Top cover of a toy quadcopter, 100,000 a year, flown wet. Heights from the ground, positions from the craft's centre, mm.

- Lower shell: meets it at 42, with a recess 0.4 inside the outline and 0.9 deep. Outline: waist 32, arms 9.4 at their slimmest, ends 23.5 round rotor axes at ±74, ±74. Arms run inward 30° off the cross axis.
- Screws 1.4 x 5, heads at 38.6, rise through 3.4 sockets floored at 39.4: on each arm 17.7 and 51.4 inboard of the rotor; ±8.5 at 50 forward; central at 37.5 aft.
- Motors: 7 across, 9.75 inboard, tops at 56.2, leads looping to 58.8. They need air and must not creep up out of their sleeves, which are 9.1 across and reach 50.2.
- Bearing towers: 5.5 across, reaching 52.1. Press their holders down at 45 against 0.3 N.
- Lamp boards: hold down at 39.3, 34 inboard.
- Foam: reaches 56.5.
- Blades: above 62. The propellers at x, y = -74, -74 and 74, 74 (y aft, z up) turn anticlockwise, seen from above, and bear one pip; the other two turn clockwise and bear two. Mark the arm ends to match.
- Nose lens: 17 across, at 42, 59 forward.

The cover has to close the hull, clamp four drives and stay light, so one polypropylene moulding does it all. Walls are 0.7 mm, thickening to 0.9 at the seam.

A tapered lip, 0.8 high, drops into the lower shell's recess. It is left out round the outer half of each arm end, where the two shells' shrinkage differs most. Eleven 3 mm bosses reach down into the sockets, with 4.2 mm of each screw in them.

Canopy and hoods stop at 60, above the foam and the looped leads and 2 mm under the blades. Four slots in each hood let air reach the motor; their sides lean 3 degrees so that the mould's steel can shut there. Two posts, 0.3 above each can, keep it from creeping out.

A 7.4 mm collar round each tower bears on the holder at 45, and a thin post holds each arm's lamp board. Half a barrel closes on the nose lens.

The model, in CadQuery:

```python
"""Upper shell."""

from math import asin, atan2, cos, degrees, hypot, pi, radians, sin, tan
import cadquery as cq

ROTOR_PITCH = 148  # between neighbouring rotor axes
SWEEP = 30  # each arm leaves its pod this far off the x axis
CORNERS = {"front left": (-1, -1), "front right": (1, -1), "rear right": (1, 1), "rear left": (-1, 1)}
HAND = {name: sx * sy for name, (sx, sy) in CORNERS.items()}  # 1: hand A, the propeller turns anticlockwise, seen from above
SEAM = 42  # height of the joint between the shells
WALL = 0.7
RIM = 0.9  # wall at the seam
LIP_INSET = 0.5
LIP_HEIGHT = 0.8
LIP_LEAD = 0.1
DRAFT = 1
NOSE_PLAN = [(0, -58.5, 0, -53.5), (7, -58.4, 6, -53.3), (13, -58, 11, -53), (18.4, -57.4, 15.2, -52.4), (21.8, -55.4, 18.6, -51), (24.6, -53.4, 23, -50)]
TAIL_PLAN = [(0, 43.5, 0, 39.5), (8, 44.3, 8.4, 40.3), (16, 47.2, 17.2, 43.4), (23, 51.3, 24.5, 48)]
WAIST_PLAN = [(30, 37, 26.5, 39.5), (23, 25.5, 19.3, 27.5), (18.4, 14, 14.6, 15), (16, 0, 12.4, 0)]
ARM_PLAN = [(-48, 6.6, 4), (-42, 5.3, 3.3), (-35, 4.75, 2.95), (-28, 4.7, 2.9), (-21, 5.1, 3.3), (-15, 6.2, 4.5), (-10.5, 7.7, 6.2)]  # along the arm from the rotor axis, half widths
POD_PLAN = [(130, 11.8, 10.4), (108, 11.7, 10.4), (86, 11.7, 10.4), (64, 11.7, 10.4), (42, 11.8, 10.5), (21, 12.5, 11.5), (0, 13.1, 12.4)]  # angle from outboard, radii
ARM_HEIGHT = 4.3  # above the seam
CANOPY_HEIGHT, CANOPY_END_HEIGHT, CANOPY_HALF, CANOPY_Y, CANOPY_REACH = 18, 6.5, 42, 4, 86
NOSE_Y, NOSE_R, NOSE_STRAIGHT, NOSE_LENGTH, NOSE_END_R = -59, 9.3, 5, 22, 6
SCREW_L = 5
PILOT_D = 1.1
ARM_SCREWS_U = (-17.7, -51.4)
NOSE_SCREW, TAIL_SCREW = (8.5, -50), (0, 37.5)
SCREW_SEAT = 38.6
BOSS_FLOOR = 0.8
BOSS_D = 3
BOSS_LEAD = 0.3
MODULE = 0.3
PINION_TEETH = 9
GEAR_TEETH = 56
CENTRES = MODULE * (PINION_TEETH + GEAR_TEETH) / 2
MOTOR_L = 16
MOTOR_Z = 40.2  # its front face
HOLDER_TOP = 45
MOTOR_STOP_D, MOTOR_STOP_R, MOTOR_STOP_ANGLE = 2, 3.7, 125  # in the hood, over the can's rim
TOWER_D = 5.5
HOOD_D, HOOD_TOP, HOOD_DUCT_W, HOOD_DUCT_REACH, HOOD_RIB_ANGLES = 10.8, 60, 4, 6.8, (-125, -67, 67, 125)
HOOD_VENT_ANGLES, HOOD_VENT_W, HOOD_VENT_Z, HOOD_VENT_R, HOOD_VENT_LEAN = (-92, -42, 42, 92), 1.1, 53.5, 3.2, 3
COLLAR_D = 7.4
COLLAR_LEAD = 0.45
PIP_D = 2
PIP_H = 0.3
PIP_PITCH = 2.6
POD_PIP_R = 7
LENS_U = -34.6
LENS_Z = 35.1
LENS_H = 3.4
LAMP_POST_D = 2.2
BOARD_T = 0.8


def place(x, y=0, z=0, turn=0):
    """A location at a point, turned about z."""
    return cq.Location(cq.Vector(x, y, z), cq.Vector(0, 0, 1), turn)


def group(shapes):
    """Several shapes on one workplane."""
    return cq.Workplane("XY").newObject(list(shapes))


PODS = {name: place(sx * ROTOR_PITCH / 2, sy * ROTOR_PITCH / 2, 0, degrees(atan2(sy * sin(radians(SWEEP)), sx * cos(radians(SWEEP))))) for name, (sx, sy) in CORNERS.items()}
SHELL_SCREWS = [pod * place(u) for pod in PODS.values() for u in ARM_SCREWS_U] + [place(side * NOSE_SCREW[0], NOSE_SCREW[1]) for side in (-1, 1)] + [place(*TAIL_SCREW)]


def post(d, start, end, draft=0.6):
    """A round post or core pin along z: d across at start, drafted toward end."""
    length, foot, up = end - start, cq.Vector(0, 0, start), cq.Vector(0, 0, 1)
    if draft:
        return cq.Solid.makeCone(d / 2, d / 2 - length * tan(radians(draft)), length, foot, up)
    return cq.Solid.makeCylinder(d / 2, length, foot, up)


def notch(width, length, height, lean):
    """A slot along x that opens upward from z = 0, each side leaning out by that angle."""
    top = width / 2 + height * tan(radians(lean))
    return cq.Workplane("YZ").polyline([(-width / 2, 0), (width / 2, 0), (top, height), (-top, height)]).close().extrude(length)


def pips(hand):
    """The mark of a hand, along x on z = 0."""
    dome_r = ((PIP_D / 2) ** 2 + PIP_H**2) / (2 * PIP_H)
    half_way = asin(PIP_D / 2 / dome_r) / 2
    mark = (
        cq.Workplane("XZ")
        .moveTo(0, PIP_H)
        .threePointArc((dome_r * sin(half_way), PIP_H - dome_r * (1 - cos(half_way))), (PIP_D / 2, 0))
        .lineTo(PIP_D / 2, -PIP_H)
        .lineTo(0, -PIP_H)
        .close()
        .revolve(360, (0, 0), (0, 1))
    )
    return [mark.val().moved(place(*at)) for at in pin_row((0, 0), 1 if hand > 0 else 2, PIP_PITCH)]


def pin_row(at, count, pitch):
    return [(at[0] + (k - (count - 1) / 2) * pitch, at[1]) for k in range(count)]


def bump(t):
    """Falls smoothly from 1 at t = 0 to 0 at t = 1."""
    return cos(pi / 2 * min(abs(t), 1)) ** 2


def rise(x, y, wall=0):
    """How far the crown of the shell stands from the seam; with wall, its inner face."""
    if wall:
        slope = hypot(rise(x + 0.5, y) - rise(x - 0.5, y), rise(x, y + 0.5) - rise(x, y - 0.5))
        return rise(x, y) - wall * hypot(1, slope)
    ridge = CANOPY_END_HEIGHT + (CANOPY_HEIGHT - CANOPY_END_HEIGHT) * bump((y - CANOPY_Y) / CANOPY_REACH)
    return ARM_HEIGHT + (ridge - ARM_HEIGHT) * bump(x / CANOPY_HALF)


def plan():
    """Seam and chine stations of the right half, from the nose round both pods to the tail."""
    flank = [((u, v), (u, chine)) for u, v, chine in ARM_PLAN]
    flank += [[(r * cos(radians(a)), r * sin(radians(a))) for r in radii] for a, *radii in POD_PLAN]

    def edge(name, way):
        return [[cq.Vector(*(PODS[name] * place(u, way * v)).toTuple()[0]) for u, v in pair] for pair in flank]

    def arm(name):
        return edge(name, -1) + edge(name, 1)[-2::-1]

    def body(rows, way=1):
        return [[cq.Vector(x, way * y, 0), cq.Vector(cx, way * cy, 0)] for x, y, cx, cy in rows]

    return body(NOSE_PLAN) + arm("front right") + body(WAIST_PLAN[:-1], -1) + body(WAIST_PLAN)[::-1] + arm("rear right") + body(TAIL_PLAN)[::-1]


def heading(points, i):
    """The direction of a half outline at point i."""
    if i in (0, len(points) - 1):
        return cq.Vector(-1 if i else 1, 0, 0)
    back, ahead = points[i] - points[i - 1], points[i + 1] - points[i]
    return (back.normalized() * ahead.Length + ahead.normalized() * back.Length).normalized()


def half_ring(points):
    """A smooth curve through one point for each station of the plan."""
    stations = plan()
    run = [0.0]
    for a, b in zip(stations, stations[1:]):
        run.append(run[-1] + (b[0] - a[0]).Length)
    curve = cq.Edge.makeSpline(points, tangents=[cq.Vector(1, 0, 0), cq.Vector(-1, 0, 0)], parameters=run, scale=False)
    return cq.Wire.assembleEdges([curve])


def plate(half):
    """The flat face inside a half outline and its mirror image."""
    edge = half.Edges()[0]
    return cq.Face.makeFromWires(cq.Wire.assembleEdges([edge, edge.mirror("YZ")]))


def seam_face(inset):
    """The plan at the seam, drawn in by inset."""
    points = [seam for seam, _ in plan()]
    return plate(half_ring([p + cq.Vector(0, 0, 1).cross(heading(points, i)) * inset + cq.Vector(0, 0, SEAM) for i, p in enumerate(points)]))


def crown(wall):
    """All that lies on the seam's side of the shell's crown: flat over the arms, swelling over the body."""
    reach, base = ROTOR_PITCH * 0.7, SEAM - 5

    def profile(y):
        swell = [cq.Vector(x, y, SEAM + rise(x, y, wall)) for x in (CANOPY_HALF * k / 7 for k in range(-7, 8))]
        corners = [swell[-1], cq.Vector(reach, y, swell[-1].z), cq.Vector(reach, y, base), cq.Vector(-reach, y, base), cq.Vector(-reach, y, swell[0].z), swell[0]]
        top = cq.Edge.makeSpline(swell, tangents=[cq.Vector(1, 0, 0), cq.Vector(1, 0, 0)], parameters=[p.x for p in swell], scale=False)
        return cq.Wire.assembleEdges([top, *(cq.Edge.makeLine(a, b) for a, b in zip(corners, corners[1:]))])

    return cq.Solid.makeLoft([profile(reach * k / 8) for k in range(-8, 9)])


def frame(wall):
    """The X-shaped body of the shell, lofted from the seam over the chine and topped by the crown. With wall: the room inside it."""
    steps = [(0, 0), (0.075, 0.32), (0.27, 0.6), (0.6, 0.84), (1, 1), (1.3, 1.09)]  # share of the way in to the chine, and of the rise
    rows = [[(p := seam + (chine - seam) * way) + cq.Vector(0, 0, SEAM + share * rise(p.x, p.y)) for seam, chine in plan()] for way, share in steps]
    if wall:
        outer = rows

        def inward(k, i):
            return (outer[min(k + 1, len(outer) - 1)][i] - outer[max(k - 1, 0)][i]).cross(heading(outer[k], i)).normalized()

        walls = [wall * (1 + share * (RIM / WALL - 1)) for share in (1, 0.85, 0.3, 0, 0, 0)]  # the wall thickens toward the seam
        rows = [[p + inward(k, i) * walls[k] for i, p in enumerate(row)] for k, row in enumerate(outer)]
        rows[0] = [cq.Vector(p.x, p.y, SEAM - (LIP_HEIGHT + 0.2)) for p in rows[0]]
    rings = [half_ring(row) for row in rows]
    lid = half_ring([cq.Vector(p.x, p.y, SEAM + 25) for p in rows[-1]])
    right = [cq.Solid.makeLoft(rings).Faces()[0], cq.Solid.makeLoft([rings[-1], lid], True).Faces()[0]]
    closed = cq.Solid.makeSolid(cq.Shell.makeShell([plate(rings[0]), *right, *(face.mirror("YZ") for face in right), plate(lid)])).fix()
    return cq.Workplane(obj=closed).intersect(cq.Workplane(obj=crown(wall)))


def barrel(wall):
    """The shell's half of the barrel round the nose lens; with wall, its whole bore."""
    knee, end = (NOSE_R - wall, NOSE_Y + NOSE_STRAIGHT), (NOSE_END_R - wall, NOSE_Y + NOSE_LENGTH)
    tube = (
        cq.Workplane("XY", origin=(0, 0, SEAM))
        .moveTo(*end)
        .lineTo(0, end[1])
        .lineTo(0, NOSE_Y - wall)
        .lineTo(knee[0], NOSE_Y - wall)
        .lineTo(*knee)
        .tangentArcPoint(end, relative=False)
        .close()
        .revolve(360 if wall else 180, (0, 0), (0, -1))
    )
    return tube.rotate((0, 0, SEAM), (0, 1, SEAM), -90) if wall else tube


def hood(wall):
    """The hood over a motor, with the duct for its leads on the inboard side, in the pod's frame."""
    sections = []
    for z, inset in ((SEAM + 1 - wall, wall), (HOOD_TOP - wall, wall + 0.2)):
        section = cq.Sketch().rect(HOOD_DUCT_REACH - 2 * inset, HOOD_DUCT_W - 2 * inset).vertices().fillet(1.6 - inset)
        sections.append(section.moved(place(-CENTRES - HOOD_DUCT_REACH / 2, 0, z)))
    duct = cq.Workplane("XY").placeSketch(*sections).loft(ruled=True)
    cap = (
        cq.Workplane(obj=post(HOOD_D - 2 * wall, SEAM + 1 - wall, HOOD_TOP - wall, DRAFT * 0.7).moved(place(-CENTRES)))
        .union(duct)
        .faces(">Z")
        .edges()
        .fillet(1.1 - wall)
    )
    if not wall:
        rib = post(1.2, SEAM + 1, HOOD_TOP - 1.5, DRAFT)
        cap = cap.union(group(rib.moved(place(-CENTRES, turn=a) * place(HOOD_D / 2 - 0.1)) for a in HOOD_RIB_ANGLES))
    return cap


def hood_vents():
    """The cooling slots in the top of each hood."""
    vent = notch(HOOD_VENT_W, HOOD_D / 2 + 1 - HOOD_VENT_R, HOOD_TOP + 1 - HOOD_VENT_Z, HOOD_VENT_LEAN).val()
    return group(vent.moved(pod * place(-CENTRES, turn=a) * place(HOOD_VENT_R, 0, HOOD_VENT_Z)) for pod in PODS.values() for a in HOOD_VENT_ANGLES)


def skin(wall):
    """The outer body of the shell. With wall: the room inside it."""
    cap = hood(wall).val()
    return frame(wall).union(barrel(wall)).union(group(cap.moved(pod) for pod in PODS.values()))


spigot_floor, sky = SCREW_SEAT + BOSS_FLOOR, SEAM + CANOPY_HEIGHT
boss = cq.Workplane(obj=post(BOSS_D, spigot_floor, sky, -0.6)).faces("<Z").edges().chamfer(BOSS_LEAD).val()

# screw bosses, the posts that hold the lamps down, and the collars that clamp the motor holders
lamp_post = post(LAMP_POST_D - 0.4, LENS_Z + LENS_H + BOARD_T, sky, -0.6)
collar = post(COLLAR_D, HOLDER_TOP, sky, -DRAFT)
hanging = (
    group(
        [boss.moved(at) for at in SHELL_SCREWS]
        + [lamp_post.moved(pod * place(LENS_U + 1)) for pod in PODS.values()]
        + [collar.moved(pod) for pod in PODS.values()]
    )
    .combine()
    .intersect(cq.Workplane(obj=crown(WALL / 2)))
)

# it tapers to lead in, and leaves out the outer half of each pod, where the shells' shrinkage differs most
lip_rings = [seam_face(LIP_INSET).outerWire(), seam_face(LIP_INSET + LIP_LEAD).outerWire().moved(place(0, 0, -LIP_HEIGHT))]
pod_half = cq.Workplane("XY").box(30, 30, 4, centered=(False, True, True)).val()
lip = cq.Workplane(obj=cq.Solid.makeLoft(lip_rings, True)).cut(group(pod_half.moved(pod * place(0, 0, SEAM)) for pod in PODS.values()))

shell = skin(0).union(lip).cut(skin(WALL)).union(hanging)

# two stops in each hood keep the motor from working up out of its sleeve
stop = post(MOTOR_STOP_D, MOTOR_Z + MOTOR_L + 0.3, HOOD_TOP - WALL / 2, -DRAFT)
shell = shell.union(group(stop.moved(pod * place(-CENTRES, turn=side * MOTOR_STOP_ANGLE) * place(MOTOR_STOP_R)) for pod in PODS.values() for side in (-1, 1)))
shell = shell.union(group(pip.moved(pod * place(POD_PIP_R, 0, SEAM + ARM_HEIGHT, 90)) for name, pod in PODS.items() for pip in pips(HAND[name])))
shell = shell.cut(hood_vents())

pilot = post(PILOT_D, spigot_floor, SCREW_SEAT + SCREW_L + 0.8, 0)
shell = shell.cut(group(pilot.moved(at) for at in SHELL_SCREWS))
bore = (
    cq.Workplane(obj=post(TOWER_D + 0.25, HOLDER_TOP, SEAM + ARM_HEIGHT + 1, 0))
    .union(cq.Workplane(obj=post(TOWER_D + 0.25 + 2 * COLLAR_LEAD, HOLDER_TOP, HOLDER_TOP + 1, 45)))
    .val()
)
shell = shell.cut(group(bore.moved(pod) for pod in PODS.values()))

result = shell
```
